- Main lengthwise member of a troweling robot's chassis; two lie parallel, 400 mm between centres. 200 a year.
- Datum: the rail's mid-length and its underside.
- Joined to it: cross members on the inner side at ±295 and ±487 mm; arches underneath at ±295 and a strut at 0; rotor hangers underneath at ±390, each 90 mm long; guard brackets on the outer side near ±390; a sheet deck along the top.
- At work the rotors hold the chassis up at ±390. Each rail carries 660 N of body weight between them; take it at mid-span.
- One hanger also puts a steering moment of 152 Nm into the rail, in the vertical plane.
- The body's sloping end leaves room to ±510 mm at the underside.
- Wet cement slurry splashes from below.

The rail needs flat faces on all four sides for welding, and bending stiffness so that the two rotors stay in line. Square tube gives both. I take 38.1 x 38.1 x 2.4 mm in S235, with a section modulus of 3,710 mm³.

The weight gives 660 x 780 / 4 = 129 Nm, or 35 MPa, and the steering moment adds at most 41 MPa. The middle sags about 0.4 mm. The 19 mm tube that would do for lighter members has 645 mm³; steering alone would put 236 MPa into it, which is already the yield of S235.

A length of 1,000 mm carries the end cross members at ±487 on their full width and stays 10 mm inside the sloping ends. The piece is sawn square and has no holes: everything is welded to its faces, and it is powder coated with the chassis.

Left open, the ends are 33.3 mm square, and slurry would splash in and set where the powder hardly reaches. I close each with a push-in plastic plug for 38.1 mm tube with a 2.4 mm wall, fitted after coating. Its head is at most 5 mm thick, so it ends at ±505 mm, 5 mm inside the slope, and it is no wider than the tube, because the deck runs on above it. Welds at the rail's ends are ground flush with the sawn faces before coating, so that the heads seat.

The part in build123d (millimetres):

```python
"""Rail, along x. The origin is at mid-length in the middle of the section, 19.05 above the underside."""

from build123d import *

TUBE, TUBE_WALL, TUBE_R = 19.05, 2, 3  # a lighter square tube; the rail has the same corner radius
RAIL = 38.1
RAIL_WALL = 2.4
RAIL_L = 1000  # a push-in plug closes each end after coating


def box_tube(w=TUBE, h=TUBE, wall=TUBE_WALL, plane=Plane.XY):
    with BuildSketch(plane) as section:
        RectangleRounded(w, h, TUBE_R)
        RectangleRounded(w - 2 * wall, h - 2 * wall, TUBE_R - wall, mode=Mode.SUBTRACT)
    return section.sketch


with BuildPart() as rail:
    extrude(box_tube(RAIL, RAIL, RAIL_WALL, Plane.YZ), RAIL_L / 2, both=True)

result = rail.part
```
